A walking robot's pelvis has two upright side plates, 6 mm thick, at the ends of a deck, and needs a panel before and behind its waist drive to stop the plates from leaning. From the midpoint between the hips, with z up, the plates' inner faces lie at x = ±48.5, their edges reach y = ±48, and the deck's underside is at z = 88. The waist drive is a cylinder of 38 mm radius about z, from z = 58 up; the hip drives have 43 mm radius about the x axis. Leads 4.7 mm thick leave along the middle, at heights from 20 to 50 mm. One hip can put 121 N m into its plate about the fore-and-aft axis, shared by the two panels. We need 100 a year.

The hip's torque bends the panel in its own plane, where a flat plate is stiff, so a flat plate with stiff ends is enough. It is milled from 7075-T6, 97 mm long, 61.5 mm high and 8 mm thick.

It stands from y = 38.5 to 46.5, which leaves 0.5 mm to the waist drive and keeps it inside the side plates' edges. Its foot is at z = 26, because at y = 38.5 the hip drives still reach z = 19. An arch, 68 mm wide at the foot and rising to z = 62, lets the leads out and leaves a beam 25.5 mm deep above. Half the torque, 60 N m, bends this beam: its section modulus is 8 × 25.5² / 6 = 867 mm³, so it sees 60,000 / 867 = 69 MPa, against a yield strength of some 500 MPa.

Each end has three M4 threads, 11 mm deep, at z = 31, 56 and 81. The 8 mm thickness leaves 2 mm beside each thread. If the deck's help is ignored, half the torque over 50 mm is 60 / 0.05 = 1.2 kN on an outer screw. The whole outline is cut from one side.

CAD program (CadQuery, mm):

```python
"""Pelvis bulkhead. One before and one behind the waist drive close the cheeks to a box, which takes the hips' roll torque. The legs' leads pass under its arch."""

import math
import cadquery as cq

PITCH = {4: 0.7}  # ISO coarse threads


def tapped(d, depth):
    """Blind thread from the origin along -x, drilled two pitches further and ending in the drill's point."""
    core, floor = (d - PITCH[d]) / 2, depth + 2 * PITCH[d]
    return (
        cq.Workplane("XY")
        .polyline([(0, 0), (-floor - core * math.tan(math.radians(20)), 0), (-floor, core), (-depth, core), (-depth, d / 2), (0, d / 2)])
        .close()
        .revolve(360, (0, 0, 0), (1, 0, 0))
    )


PLATE = 6  # thickness of the link's ring under the screw heads
FACE = 10.5  # shoulder to the output face
HIP_FACE = 59
WAIST_FACE = 110.5
CHEEK = HIP_FACE - FACE  # inner face of a cheek
DECK_TOP = WAIST_FACE - FACE + PLATE
DECK_HIGH = 18
BULKHEAD_Y = 42.5
BULKHEAD = 8
BULKHEAD_FOOT = 26
BULKHEAD_SCREWS = [(CHEEK, BULKHEAD_Y, z) for z in (31, 56, 81)]

top, arch = DECK_TOP - DECK_HIGH - 0.5, 62
part = (
    cq.Workplane("XZ", origin=(0, BULKHEAD_Y, 0))
    .polyline([(-CHEEK, top), (-CHEEK, BULKHEAD_FOOT), (-34, BULKHEAD_FOOT), (-9, arch), (9, arch), (34, BULKHEAD_FOOT), (CHEEK, BULKHEAD_FOOT), (CHEEK, top)])
    .close()
    .extrude(BULKHEAD / 2, both=True)
    .edges("|Y")
    .edges(cq.selectors.BoxSelector((-10, BULKHEAD_Y - 1, arch - 1), (10, BULKHEAD_Y + 1, arch + 1)))
    .fillet(12)
)

for place in BULKHEAD_SCREWS:
    thread = tapped(4, 11).translate(place)
    part = part.cut(thread).cut(thread.mirror("YZ"))

result = part
```
